Needed 150 times a year, this is the middle of the body of a hand-held induction heating head: it surrounds a transformer whose 83 mm copper sleeve runs at about 60 °C, keeps it central, and joins the front and rear of the body under a 100 N pull. With x measured back from the head's front face, the nose offers a 95.4 mm socket from x = 28 to 38, the sleeve lies from x = 26 to 118 and is slid in from behind, with six screw heads standing 1.65 mm out of it at x = 114, and the rear grip has an 89.6 mm spigot from x = 118 to 130, a 98 mm shoulder at 130, a 6 mm wide key on top reaching 6.5 mm forward, and M4 threads at x = 124, 30° either side of top and bottom. A strapped-on handle turns round the outside, its saddle bored 95 mm from x = 53 and 98 mm from x = 93.8 to 109, and a 47 x 20 mm rating label needs a place on top.

The barrel is an ASA tube, printed standing on its rear end. Outside it is 95 mm, which enters the nose's socket with 0.2 mm of glue gap and suits the saddle, then 98 mm from x = 94, where the step keeps the handle from moving back.

The bore is 88 mm, so the warm sleeve does not lie against the wall. Six ribs, 4 mm wide, reach in to 83.4 mm and centre it with 0.2 mm play, leaving air between them. Their rear ends slope over 3.5 mm: they print without support and guide the transformer in.

At the rear the bore opens to 90 mm for the spigot. A 6.4 mm wide notch takes the key, and four 4.5 mm holes with flat seats take the M4 screws. The label sits in a recess 0.8 mm deep, clear of the saddle's rubbing. The recess's front wall slopes, so that it prints without support, and the floor runs from x = 98 to 118.5. Its 20.5 mm let the 20 mm label lie flat; a floor that began 1 mm further back would be 19.5 mm long, 0.5 mm too short.

The part in CadQuery (millimetres):

```python
"""Barrel."""

import cadquery as cq

BARREL_R = 47.5
REAR_R = 49
STEP_X = 94
JOINT_X = 130
PLAY = 0.2
M4_CLEAR = 4.5
SOCKET_R = 45
BORE_R = 44
BOND_X = 28
SPIGOT_X = 118
RIB_X, RIB_W, RIBS = (38, 106), 4, 6  # they centre the transformer
LABEL_X, LABEL_L, LABEL_W, LABEL_DEPTH = 107.5, 22, 48, 0.8  # leaves a floor 20.5 long for the label of 20
KEY_L, KEY_W = 6.5, 6
SCREW_X = 124
SCREW_SEAT_R = 47.2
SCREW_ANGLES = (30, -30, 150, -150)
SLEEVE_D = 83


def radial(tool, angle):
    return tool.rotate((0, 0, 0), (1, 0, 0), angle)


barrel = (
    cq.Workplane("XY")
    .moveTo(BOND_X, SOCKET_R)
    .lineTo(BOND_X + 1, BORE_R)
    .lineTo(SPIGOT_X - 2, BORE_R)
    .lineTo(SPIGOT_X - 1, SOCKET_R)
    .lineTo(JOINT_X, SOCKET_R)
    .lineTo(JOINT_X, REAR_R - 0.4)
    .lineTo(JOINT_X - 0.4, REAR_R)
    .lineTo(STEP_X + 0.8, REAR_R)
    .tangentArcPoint((STEP_X, REAR_R - 0.8), relative=False)
    .lineTo(STEP_X, BARREL_R)
    .lineTo(BOND_X, BARREL_R)
    .close()
    .revolve(360, (0, 0, 0), (1, 0, 0))
)

rib = (
    cq.Workplane("XY")
    .polyline([
        (RIB_X[0], SLEEVE_D / 2 + PLAY), (RIB_X[1] - 5, SLEEVE_D / 2 + PLAY),
        (RIB_X[1], SOCKET_R), (RIB_X[0], SOCKET_R),
    ])
    .close()
    .extrude(RIB_W / 2, both=True)
)
for k in range(RIBS):
    barrel = barrel.union(radial(rib, k * 360 / RIBS))

# recess for the rating label; its front wall slopes
start, floor = LABEL_X - LABEL_L / 2, REAR_R - LABEL_DEPTH
label_core = (
    cq.Workplane("XY")
    .polyline([(start, 0), (JOINT_X, 0), (JOINT_X, floor), (start + 1.5, floor), (start, REAR_R + 0.2)])
    .close()
    .revolve(360, (0, 0, 0), (1, 0, 0))
)
label = (
    cq.Workplane("XY", origin=(LABEL_X, 0, 0))
    .rect(LABEL_L, LABEL_W)
    .extrude(REAR_R + 1)
    .edges("|Z")
    .fillet(3)
    .cut(label_core)
)
barrel = barrel.cut(label)

key = (
    cq.Workplane("XY", origin=(JOINT_X, 0, 0))
    .slot2D(2 * (KEY_L + PLAY), KEY_W + 2 * PLAY)
    .extrude(REAR_R + 1)
)
barrel = barrel.cut(key)

seat_plane = cq.Workplane("XY", origin=(SCREW_X, 0, SCREW_SEAT_R))
screw = seat_plane.circle(4.2).extrude(4).union(seat_plane.circle(M4_CLEAR / 2).extrude(-4))
for a in SCREW_ANGLES:
    barrel = barrel.cut(radial(screw, a))

result = barrel
```
